- The pan closes the gear room of a robot's turning housing from below, and hangs that housing on its swing bearing.
- Datum: the joint face with the housing; depths run down from it, angles from straight ahead, anticlockwise seen from above.
- Housing rim: 133 mm ahead, 156 mm to either side, 318 mm behind, and an 84 mm radius round a motor 261.5 mm out at 150°.
- Swing bearing: outer ring 180 mm across, from 8 to 33 mm deep. A clamp ring with 24 M6 screws on a 192 mm circle meets the pan at 37 mm.
- Two pinion shafts stand 132.5 and 204.5 mm out at 150°, each in a 42 mm bearing cup that sits 14 mm deep.
- A stop pin on the fixed foot, at 284 mm radius, ends 30 mm below the joint. The pan must strike it with 4.2 kN when directly behind is turned to the front. Fixed parts lie 73 mm down.
- Tipping moment 2,350 Nm. Oil above, and it must drain.
- Yearly need: 450.

A floor, a bearing neck, pinion bosses and a stop lug in one piece call for a sand casting; ductile iron takes the blows of the stop. It is faced and bored from above and below.

- The floor is 13 mm thick. The pan rests on the bearing's outer ring by a shoulder of its own, 8 mm thick and open to 166 mm, so weight never hangs on the screws.
- Tipping loads the worst clamp screw with 4 × 2,350 / (24 × 0.192) = 2.0 kN, which an M6 carries.
- The floor drops under the two pinions in one long boss, which leaves 8 mm of iron beneath their seats and keeps the oil in. A G1/4 plug hole in the floor drains it.
- The lug is 26 mm wide, 60 mm long and ends 59 mm down. Struck at its very tip it bends with 4.2 kN × 46 mm, about 30 MPa at its root.
- Two reamed 8 mm holes fix the pan to the housing, and 19 M8 screws hold it.

The part in build123d (millimetres):

```python
"""Pan. z is the height over the fixed foot's sole, and the joint face lies at z = 251; x points straight ahead, y to the left."""

import math
from collections import namedtuple
from functools import cache
from build123d import *

LEAD_IN = 0.8
DRAFT = 1.5
CLEARANCE = {3: 3.4, 4: 4.5, 5: 5.5, 6: 6.6, 8: 9, 10: 11, 12: 13.5, 16: 18.5}
PLUG_THREAD = 13.157
PLUG_SEAT, SPOT_FACE = 20, 2  # a bonded seal lies on machined metal, so deep under the cast skin
Gear = namedtuple("Gear", "module teeth shift")
OUTPUT_WHEEL, SLOW_PINION = Gear(2.5, 92, -0.3), Gear(2.5, 14, 0.3)  # axes 1 to 3: 120.6 to 1 in three stages
MIDDLE_WHEEL, FAST_PINION = Gear(2, 58, -0.3), Gear(2, 14, 0.3)
FIRST_WHEEL, MAIN_MOTOR_PINION = Gear(1.5, 62, -0.3), Gear(1.5, 14, 0.3)
SWING_BEARING = (120, 180, 25)
PINION_BEARING = (20, 42, 15)


def polar(radius, angle, centre=(0, 0)):
    return centre[0] + radius * math.cos(math.radians(angle)), centre[1] + radius * math.sin(math.radians(angle))


def ring(diameter, count, start=0, centre=(0, 0)):
    return [polar(diameter / 2, start + 360 * k / count, centre) for k in range(count)]


def both(*spots):
    """Each spot and its mirror image across the first axis."""
    return [(u, side * v) for u, v in spots for side in (1, -1)]


def outline(*corners):
    """A flat shape through corners (u, v) or (u, v, radius)."""
    points, runs = [Vector(*c[:2]) for c in corners], []
    for k, corner in enumerate(corners):
        at = points[k]
        back, on = (points[k - 1] - at).normalized(), (points[(k + 1) % len(points)] - at).normalized()
        radius, half = sum(corner[2:]), math.radians(back.get_angle(on)) / 2
        reach = radius / math.tan(half)
        runs.append((at + back * reach, at + (back + on).normalized() * (radius / math.sin(half) - radius), at + on * reach) if radius else (at,))
    edges = [Edge.make_three_point_arc(*run) for run in runs if len(run) == 3]
    edges += [Edge.make_line(a[-1], b[0]) for a, b in zip(runs, runs[1:] + runs[:1]) if (a[-1] - b[0]).length > 1e-6]
    return Face(Wire(edges))


def oblong(u0, u1, v0, v1, radius=0):
    return outline((u0, v0, radius), (u1, v0, radius), (u1, v1, radius), (u0, v1, radius))


def belt(*wheels, grow=0):
    """The flat shape inside a belt laid anticlockwise round circles (u, v, radius); a negative radius presses it in from outside."""
    wheels = [(u, v, radius + grow) for u, v, radius in wheels]
    normals = [math.degrees(math.atan2(b[1] - a[1], b[0] - a[0]) - math.acos((a[2] - b[2]) / math.dist(a[:2], b[:2]))) for a, b in zip(wheels, wheels[1:] + wheels[:1])]
    edges = []
    for k, (u, v, radius) in enumerate(wheels):
        start, end, after = normals[k - 1], normals[k], wheels[(k + 1) % len(wheels)]
        wrap = (end - start) % 360 if radius > 0 else -((start - end) % 360)
        edges.append(Edge.make_three_point_arc(*(polar(radius, start + wrap * share, (u, v)) for share in (0, 0.5, 1))))
        edges.append(Edge.make_line(polar(radius, end, (u, v)), polar(after[2], end, after[:2])))
    return Face(Wire(edges))


def slot(start, end, width):
    return belt((*start, width / 2), (*end, width / 2))


def point(axis, level, u=0, v=0):
    return Vector(*{"x": (level, u, v), "y": (u, level, v), "z": (u, v, level)}[axis])


def plane(axis, level=0):
    return {"x": Plane.YZ, "y": Plane.XZ, "z": Plane.XY}[axis].shift_origin((0, 0, 0)).offset(-level if axis == "y" else level)


def pad(shape, axis, start, end, draft=0, edge=0, back_edge=0):
    """A sketch extruded from start to end, narrowing by draft, with a radius on the rim of either end."""
    face, way = plane(axis, start) * shape, point(axis, end - start)
    face = face if face.normal_at().dot(way) > 0 else -face
    solid = Solid.extrude_taper(face, way, draft) if draft else Solid.extrude(face, way)
    for radius, level in ((edge, end), (back_edge, start)):
        if radius:
            solid = solid.fillet(radius, [e for e in solid.edges() if all(abs((e @ t).dot(point(axis, 1)) - level) < 1e-3 for t in (0, 0.5, 1))])
    return solid


def rod(diameter, axis, start, end, u=0, v=0):
    return Solid.make_cylinder(diameter / 2, abs(end - start), Plane(point(axis, start, u, v), z_dir=point(axis, end - start)))


def cone(d_start, d_end, axis, start, end, u=0, v=0):
    return Solid.make_cone(d_start / 2, d_end / 2, abs(end - start), Plane(point(axis, start, u, v), z_dir=point(axis, end - start)))


def spun(corners, axis="z", u=0, v=0):
    """A half section, with corners (radius, level) or (radius, level, blend), revolved."""
    seam = Vector(1, 0, 0) if axis == "z" else Vector(0, 0, -1)
    half = Plane(point(axis, 0, u, v), x_dir=seam, z_dir=seam.cross(point(axis, 1))) * outline(*corners)
    return Solid.revolve(half, 360, Axis(point(axis, 0, u, v), point(axis, 1)))


Cut = namedtuple("Cut", "kind size axis top bottom spots", defaults=([(0, 0)],))


def plug_seat(axis, skin, inside, spots):
    """The spot face of an oil plug, and its thread through the wall."""
    depth = math.copysign(SPOT_FACE, inside - skin)
    return [Cut("bore", PLUG_SEAT, axis, skin - depth / 2, skin + depth, spots), Cut("tap", PLUG_THREAD, axis, skin + depth, inside, spots)]


def zero_mark(axis, surface, inward, spot):
    """A drilled dimple. Each axis has one on either link, and they stand side by side at its zero."""
    return Cut("drill", 3, axis, surface - inward, surface + 1.5 * inward, [spot])


def machine(cuts, place=Location()):
    """Takes machined features out of the part being built; slanted ones are given on their own place."""
    for kind, size, axis, top, bottom, spots in cuts:
        inward = math.copysign(1, bottom - top)
        if kind == "pocket":
            tools = [pad(size.moved(Pos(*spot)), axis, top, bottom) for spot in spots]
        elif kind == "sink":
            tools = [cone(size, 2, axis, top, bottom, *spot) for spot in spots]
        elif kind == "seat":
            radius = size / 2
            tools = [spun([(0, top), (radius + LEAD_IN, top), (radius, top + inward * LEAD_IN), (radius, bottom), (0, bottom)], axis, *spot) for spot in spots]
        else:
            tools = [rod(size, axis, top, bottom, *spot) for spot in spots]
        add([tool.moved(place) for tool in tools], mode=Mode.SUBTRACT)


def centres(a, b):
    return a.module * (a.teeth + b.teeth) / 2


COLLAR_TOP = 218
STOP_X = 284
SLOW_AT = centres(OUTPUT_WHEEL, SLOW_PINION)
FAST_AT = SLOW_AT + centres(MIDDLE_WHEEL, FAST_PINION)
MOTOR_AT = FAST_AT + centres(FIRST_WHEEL, MAIN_MOTOR_PINION)
ROOM_FLOOR = 142
LOW_BEARING_AT = 128
SWING_LEVEL = 109  # height of level 0 of the axis 1 train over the foot's sole


def pinion_seats(axis, top, bottom, along):
    """Bearing seats of both pinion shafts, each with a relief under the inner ring; along gives the spot so far from the output axis."""
    spots = [along(SLOW_AT), along(FAST_AT)]
    return [Cut("seat", PINION_BEARING[1], axis, top, bottom, spots), Cut("bore", 35, axis, bottom, bottom + math.copysign(1, bottom - top), spots)]


PAN_UNDER = 238
PAN_TOP = SWING_LEVEL + ROOM_FLOOR
NECK_RADIUS = 103
SWING_LINE = 150
swing_spot = lambda reach: polar(reach, SWING_LINE)
BODY_FRONT, BODY_HALF = 133, 156
BODY_PLAN = ((BODY_FRONT - 26, BODY_HALF - 26, 26), (-110, BODY_HALF + 60, -60), (*swing_spot(MOTOR_AT), 84), (-STOP_X, 0, 34), (-150, 50 - BODY_HALF, 50), (BODY_FRONT - 26, 26 - BODY_HALF, 26))
PAN_SCREWS = both((121, 64), (121, 104), (116, 139), (40, 145), (-25, 145), (-90, 145)) + [(-150, -145), (-222, -95), (-285, -28), (-306, 40), (-300, 135), (-240, 202), (-165, 176)]
SWING_BEARING_AT = COLLAR_TOP
SWING_SHOULDER = 166
CLAMP_AT = 214
CLAMP_SCREWS = ring(192, 24, 7.5)
LUG_HALF, LUG_LOW = 12, 192


@cache
def pan_casting():
    with BuildPart() as pan:
        add(pad(belt(*BODY_PLAN), "z", PAN_TOP, PAN_UNDER, draft=DRAFT, edge=2))
        add(spun([(0, PAN_UNDER + 1), (116, PAN_UNDER + 1), (114, 229, 4), (NECK_RADIUS + 1.2, 224, 4), (NECK_RADIUS + 1, CLAMP_AT), (0, CLAMP_AT)]))
        add(pad(slot(swing_spot(SLOW_AT), swing_spot(FAST_AT), 62), "z", PAN_UNDER + 1, 228, draft=8, edge=4))
        add(pad(oblong(-STOP_X - 20, -STOP_X + 40, -LUG_HALF - 1, LUG_HALF + 1, 8), "z", PAN_UNDER + 1, LUG_LOW, draft=DRAFT, edge=4))
    return pan.part


PAN_CUTS = [
    Cut("seat", SWING_BEARING[1], "z", CLAMP_AT, SWING_BEARING_AT + SWING_BEARING[2]), Cut("bore", SWING_SHOULDER, "z", PAN_TOP, SWING_BEARING_AT + SWING_BEARING[2]),
    Cut("tap", 6, "z", CLAMP_AT, CLAMP_AT + 15, CLAMP_SCREWS), *pinion_seats("z", PAN_TOP, SWING_LEVEL + LOW_BEARING_AT, swing_spot),
    Cut("drill", CLEARANCE[8], "z", PAN_TOP, PAN_UNDER, PAN_SCREWS), Cut("ream", 8, "z", PAN_TOP, PAN_UNDER, PAN_DOWELS := [(80, -145), (-276, 185)]),
    *plug_seat("z", PAN_UNDER, PAN_TOP, DRAIN := [(-150, -80)])]
PAN_MARK = zero_mark("x", -STOP_X - 19.5, 1, (0, LUG_LOW + 9))

with BuildPart() as pan:
    add(pan_casting())
    machine([*PAN_CUTS, PAN_MARK])

result = pan.part
```
